This panel closes the middle of a transfer cart's right side, from one panel seam to the next. One per cart, 60 a year.

Lengths run from the middle of the front seam, heights from the floor. The rear seam's middle is at 2,100 mm. Neighbouring panels keep 1 mm from each seam's middle. The panel lies against hangers with M6 threads at 16, 620, 1,240 and 2,084 mm, at heights of 150 and 438 mm. Their position may be half a millimetre out. It should reach from 130 mm above the floor to the side beam's lower flange, whose edge spans 450 to 458 mm. The deck's edge stands 12.5 mm outside the hangers, and the panel must stay within it.

A drive wheel turns behind it at 350 mm, its flank 107 mm inside the hangers' outer faces and its top 300 mm above the floor; let air into that bay. People brush past, and one fitter takes the panel off for service.

One fitter has to lift it, so I use 2.5 mm S235 sheet: 2,098 x 328 mm weighs about 13.5 kg. It sits 10 mm inside the deck's edge, which takes the knocks. Eight holes of 7.5 mm for M6 screws leave 0.75 mm all round for hangers that welding has moved.

Air enters through a pattern centred at 350 mm, 288 mm above the floor: two rows of eight upright slots 48 mm high, five more 28 mm high above them, and a 4 mm slit around them all. Bridges 10 mm wide interrupt the slit; without them the whole field would fall out.

The vent must keep hands off the wheel, which turns 107 mm behind the panel. Larger openings would let more air in, but ISO 13857 asks 200 mm behind a window of 60 x 28 mm, 120 mm behind 20 mm slots and 850 mm behind a 48 mm hole. So the slots inside the slit are 8 mm wide, with 4 mm bars between them; these need only 20 mm. Between the two long rows 8 mm of sheet is left, so that no bar is longer than 48 mm.

The laser cuts outline, holes and vent in one go, and the sheet stays flat. Hands touch the rim and the vent, so their edges are broken by 0.5 mm on both faces before powder coating. The corners have a 2 mm radius.

The part in CadQuery (millimetres):

```python
"""Middle skirt. x runs rearward from the panel's front edge, which lies 1 mm behind the front seam's middle; y is the height above the floor; z = 0 lies against the hangers."""

import cadquery as cq

SIDES = (1, -1)  # right, left
PLATE, SHEET = 10, 2.5
EDGE_BREAK = 0.5  # ground on the cut edges that a hand meets, where a piece is too large to tumble
DECK_L = 5500
DECK_Z = 580
LIP = 10  # the deck beyond the skirts
TOP = DECK_Z - PLATE
CHANNEL_H = 120
WALL = 8
BAND_Z = TOP - CHANNEL_H
INSET = LIP + SHEET
SKIRT_Z, SKIRT_TOP, SEAM, SCREW_EDGE, SEAM_SCREW, SKIRT_HOLE = 130, BAND_Z + WALL, 2, 20, 16, 7.5
SCREW_ROWS = (SKIRT_Z + SCREW_EDGE, SKIRT_TOP - SCREW_EDGE)
SIDE_SEAMS = (1010, 3110)
SIDE_COLUMNS = (535, 1630, 2250, 3705, 4300, 4895)
HANGER_HOLE = 25
VENT_Z, VENT_R, VENT_SLIT, VENT_BRIDGE = 288, 105, 4, 10  # wheel vent: centre, outer arc, slit, bridges
VENT_TOP, VENT_W, VENT_SHOULDER, VENT_BOX = 76, 240, 36, (56, 28)
VENT_GAP, VENT_BAR, VENT_LONG = 8, 4, 48  # slots that keep fingers off the wheel, the bars between them, and the height of the long rows
AXLE_Y = 1360


def vent_field(inset):
    """The wheel vent's outline, drawn in by the inset, as a solid of the sheet's thickness."""
    r, w = VENT_R - inset, VENT_W / 2 - inset
    neck = [(r, 0), (r, VENT_SHOULDER / 2 + inset / 2), (w, VENT_SHOULDER + inset / 2), (w, VENT_TOP - inset)]
    return (
        cq.Workplane("XY")
        .polyline([*neck, *[(-x, y) for x, y in neck[::-1]]])
        .threePointArc((0, -r), (r, 0))
        .close()
        .extrude(SHEET)
    )


def wheel_vent():
    """Slots in the skirt beside each wheel; bridges hold the fields between them."""
    bridges = cq.Workplane("XY").polarArray(VENT_R, 180, 180, 3).rect(4 * VENT_SLIT, VENT_BRIDGE).extrude(SHEET)
    top_bridge = (
        cq.Workplane("XY")
        .center(0, VENT_TOP)
        .rect(VENT_BOX[0] + 2 * VENT_BRIDGE, 4 * VENT_SLIT)
        .extrude(SHEET)
    )
    short_slots = (
        cq.Workplane("XY")
        .center(0, VENT_TOP - VENT_BOX[1] / 2)
        .rarray(VENT_GAP + VENT_BAR, 1, 5, 1)
        .rect(VENT_GAP, VENT_BOX[1])
        .extrude(SHEET)
    )
    long_slots = (
        cq.Workplane("XY")
        .center(0, -VENT_LONG / 2 - VENT_BAR)
        .rarray(VENT_GAP + VENT_BAR, VENT_LONG + 2 * VENT_BAR, 8, 2)
        .rect(VENT_GAP, VENT_LONG)
        .extrude(SHEET)
    )
    return (
        vent_field(0)
        .cut(vent_field(VENT_SLIT))
        .cut(bridges)
        .cut(top_bridge)
        .union(short_slots)
        .union(long_slots)
    )


SIDE_SCREWS = (INSET + HANGER_HOLE, *SIDE_COLUMNS, *[y + s * SEAM_SCREW for y in SIDE_SEAMS for s in SIDES], DECK_L - INSET - HANGER_HOLE)
SKIRT_SPANS = ((INSET, SIDE_SEAMS[0] - SEAM / 2), (SIDE_SEAMS[0] + SEAM / 2, SIDE_SEAMS[1] - SEAM / 2), (SIDE_SEAMS[1] + SEAM / 2, DECK_L - INSET))
span = SKIRT_SPANS[1]
vent = AXLE_Y

start, end = span
skirt = (
    cq.Workplane("XY")
    .box(end - start, SKIRT_TOP - SKIRT_Z, SHEET, centered=False)
    .translate((0, SKIRT_Z, 0))
    .edges("|Z")
    .fillet(SEAM)
    .cut(wheel_vent().translate((vent - start, VENT_Z, 0)))
)

# The cut edges on both faces are broken, but not the screw holes.
skirt = skirt.faces("<Z or >Z").edges().chamfer(EDGE_BREAK)

screws = (
    cq.Workplane("XY")
    .pushPoints([(y - start, z) for y in SIDE_SCREWS if start < y < end for z in SCREW_ROWS])
    .circle(SKIRT_HOLE / 2)
    .extrude(SHEET)
)

result = skirt.cut(screws)
```
